A wearable seat has two pads joined by a short flexible link. This part is the rigid end of that link: a pad's housing swivels on it and can be set by hand at three widths.

Distances run along the link's axis from its middle.
- Flexible sleeve: bore 11.6 mm, ends at 29; the part may enter it by 9 mm. A 2.5 mm cross pin passes through both at 24.4.
- Housing: bore 12.25 mm, closed at 78 in the narrowest setting. It moves outward by 7 and 14 mm.
- A 5 mm ball in the housing, pressed inward with about 20 N, stands at 59, 66 or 73 and must hold each setting while the housing turns.
- A 3 mm pin crosses the housing 6.35 mm off the axis, at 60.2, 67.2 or 74.2. It must keep the housing on.
- Pull up to about 50 N; rain and sweat.
- 40,000 a year.

Every feature but the cross hole is round about one axis, so I turn it from 12 mm bar. Aluminium 6061-T6, anodised, is light and resists sweat.

The part runs from 20 to 78 mm. The first 9 mm enter the sleeve: a 2.5 mm long cone from 9.6 mm leads in, and the other 6.5 mm grip, 0.4 mm larger than the bore. The cross hole is countersunk on one side to start the pin.

A 9 mm neck from 56.3 to 75.7 clears the housing's pin by 0.35 mm. Its outer shoulder meets that pin at the widest setting, so the housing cannot come off. The inner end leaves the ball 0.2 mm.

Three ring grooves, 0.6 mm deep with a 2 mm radius, lie at 59, 66 and 73. Being rings, they hold the width at any angle of the pad. The 5 mm ball sits on their edges at about 35°, shallow enough to be pushed out by hand. It lets go at 20 × tan 35° = 14 N, or some 20 N with friction. So a setting holds while the pad turns, but not against the full 50 N pull: that draws the housing out to the widest setting, where its pin stops it, and the wearer must set the width again. That misses the brief. The grooves can stay, but the housing needs a stronger spring, which presses the ball with about 75 N: it then holds 75 × tan 35° = 52 N even without friction. With friction it takes some 75 N to change the width, which two hands can still do.

CAD program (CadQuery, mm):

```python
"""Link end."""

import cadquery as cq

LEG_X = 68
LINK_D, NECK_D, LINK_END, ROD_CHAMFER = 12, 9, -10, 0.5  # the link's ends
WIDTH_STEP, WIDTH_STEPS = 7, 3
NOTCH_R, NOTCH_DEPTH = 2, 0.6
SLEEVE_L = 58
SLIT_TURNS = 6.5
SLIT_PITCH = 7.5
SLEEVE_PIN_D = 2.5
SLEEVE_PIN_SINK_D = 3.3
LINK_GRIP, LINK_CONE, LINK_TIP_D = 9, 2.5, 9.6
HOLE_PITCH = 9
BALL_D = 5
WIDTH_TRAVEL = WIDTH_STEP * (WIDTH_STEPS - 1)
NECK_OVER = BALL_D / 2 + 0.2
LINK_HALF = LEG_X - LINK_END
LINK_TIP = SLEEVE_L / 2 - LINK_GRIP
SLEEVE_PIN_X = SLIT_TURNS * SLIT_PITCH / 2
NECK_X = (LEG_X - HOLE_PITCH - NECK_OVER, LEG_X - HOLE_PITCH + WIDTH_TRAVEL + NECK_OVER)
NOTCHES_X = [LEG_X - HOLE_PITCH + k * WIDTH_STEP for k in range(WIDTH_STEPS)]


def make_link_end():
    """Along z from the link's middle: a short spigot that is pinned in the sleeve, and a neck with one notch for each width."""
    r = LINK_D / 2
    profile = [
        (0, LINK_TIP),
        (LINK_TIP_D / 2, LINK_TIP),
        (r, LINK_TIP + LINK_CONE),
        (r, NECK_X[0]),
        (NECK_D / 2, NECK_X[0]),
        (NECK_D / 2, NECK_X[1]),
        (r, NECK_X[1]),
        (r, LINK_HALF - ROD_CHAMFER),
        (r - ROD_CHAMFER, LINK_HALF),
        (0, LINK_HALF),
    ]
    end = cq.Workplane("XZ").polyline(profile).close().revolve(360, (0, 0), (0, 1))
    for x in NOTCHES_X:
        notch = (
            cq.Workplane("XZ")
            .moveTo(NECK_D / 2 - NOTCH_DEPTH + NOTCH_R, x)
            .circle(NOTCH_R)
            .revolve(360, (0, 0), (0, 1))
        )
        end = end.cut(notch)
    return (
        end.copyWorkplane(cq.Workplane("YZ", origin=(r, 0, 0)))
        .pushPoints([(0, SLEEVE_PIN_X)])
        .cskHole(SLEEVE_PIN_D, SLEEVE_PIN_SINK_D, 90)
    )


result = make_link_end()
```
